This is the back wall of a 73 litre food hopper that is filled from 25 kg sacks and lifted off by hand for washing. From the middle of the rim, the side walls stand 225 mm out down to a depth of 147 mm, then close in to 138 mm at 254.5 mm and to 100 mm at 334.5 mm deep; their rear edges are 300 mm back down to the first depth and run straight to 235 mm back at the last, and their rims turn 45 mm out and 22 mm down. Quarter-round pieces of 45 mm radius, with the same lip, are welded into the rim's corners. Below lies the hopper's floor, a tray 337.5 mm deep that shakes 0.3 mm up and down; a fill of coarse salt puts 510 N on the four walls together, and 200 hoppers are built a year.

The wall must let product slide down to a shaken tray, be easy to wipe and stay light enough to lift. Laser-cut from 1.2 mm stainless 304, it weighs about 1.5 kg.

Three bends form it: lip, rim and slope. The rim, 45 mm wide with its 22 mm lip, continues that of the sides. It stiffens the top edge where sacks are rested, and turns the cut edge down.

The slope is one flat face at 71 degrees. Where it meets the sides, the valley is flatter than either wall, but still 49 degrees at its flattest. The sheet narrows from 450 to 276 and then to 200 mm, to follow the sides.

It ends 2.6 mm above the tray, which rises only 0.3 mm, so the two don't knock together. The side edges are cut 0.05 mm short and meet the side walls at their inner corners. That leaves an open groove outside for the weld.

CAD program (FreeCAD, mm):

```python
"""Hopper back. Its slope runs on between the side walls, down to their lower edges."""

import math

import FreeCAD as App
import Part
from FreeCAD import Vector

SHEET_T = 1.2
TRAY_FLOOR = 482.5
HOPPER_HALF = (300, 225)
HOPPER_RIM = 45
HOPPER_LIP = 22
HOPPER_TOP, HOPPER_KNEE = 820, 673
HOPPER_BOTTOM, OUTLET_HALF, OUTLET_BACK = TRAY_FLOOR + 3, 100, 235  # the walls run down to the tray, which is the hopper's floor; their valleys lie at 49 degrees and more
MOUTH_HALF = 138
WELD_GAP = 0.05
GATE_TRAVEL = 40
GATE_Z = HOPPER_BOTTOM + GATE_TRAVEL

KNEE_DROP, MOUTH_DROP, OUTLET_DROP = (z - HOPPER_TOP for z in (HOPPER_KNEE, GATE_Z + GATE_TRAVEL, HOPPER_BOTTOM))
MOUTH_BACK = OUTLET_BACK + (HOPPER_HALF[0] - OUTLET_BACK) * (MOUTH_DROP - OUTLET_DROP) / (KNEE_DROP - OUTLET_DROP)

out = HOPPER_HALF[0]
wall_half, mouth_half, outlet_half = (half - WELD_GAP for half in (HOPPER_HALF[1], MOUTH_HALF, OUTLET_HALF))

# The knee bends round an inner radius of one sheet thickness
knee = Vector(out, 0, KNEE_DROP)
mouth = Vector(MOUTH_BACK, 0, MOUTH_DROP)
outlet = Vector(OUTLET_BACK, 0, OUTLET_DROP)
turn = math.atan2(out - MOUTH_BACK, KNEE_DROP - MOUTH_DROP)
setback = SHEET_T * math.tan(turn / 2)
bend_top = KNEE_DROP + setback
bend_end = knee + (mouth - knee) * (setback / (mouth - knee).Length)
bend_half = wall_half + (mouth_half - wall_half) * setback / (mouth - knee).Length

# Lip, rim and upright
profile = Part.makePolygon([Vector(x, -wall_half, z) for x, z in (
    (out + HOPPER_RIM, -HOPPER_LIP),
    (out + HOPPER_RIM, 0),
    (out, 0),
    (out, bend_top),
    (out + SHEET_T, bend_top),
    (out + SHEET_T, -SHEET_T),
    (out + HOPPER_RIM - SHEET_T, -SHEET_T),
    (out + HOPPER_RIM - SHEET_T, -HOPPER_LIP),
    (out + HOPPER_RIM, -HOPPER_LIP),
)])
upright = Part.Face(profile).extrude(Vector(0, 2 * wall_half, 0))
for z, radius in ((0, 2 * SHEET_T), (-SHEET_T, SHEET_T)):
    corners = [e for e in upright.Edges
               if abs(e.CenterOfMass.y) < 0.01 and abs(e.CenterOfMass.z - z) < 0.01]
    upright = upright.makeFillet(radius, corners)

# Knee
section = Part.Face(Part.makePolygon([
    Vector(out, -bend_half, bend_top),
    Vector(out + SHEET_T, -bend_half, bend_top),
    Vector(out + SHEET_T, bend_half, bend_top),
    Vector(out, bend_half, bend_top),
    Vector(out, -bend_half, bend_top),
]))
bend = section.revolve(Vector(out - SHEET_T, 0, bend_top), Vector(0, 1, 0), math.degrees(turn))

# Slope, past the mouth and down to the outlet
rows = ((bend_end, bend_half), (mouth, mouth_half), (outlet, outlet_half))
points = [p + Vector(0, -half, 0) for p, half in rows] + [p + Vector(0, half, 0) for p, half in reversed(rows)]
slope = Part.Face(Part.makePolygon(points + points[:1])).extrude(
    Vector(math.cos(turn), 0, -math.sin(turn)) * SHEET_T)

result = upright.multiFuse([bend, slope]).removeSplitter()
Part.show(result)
```
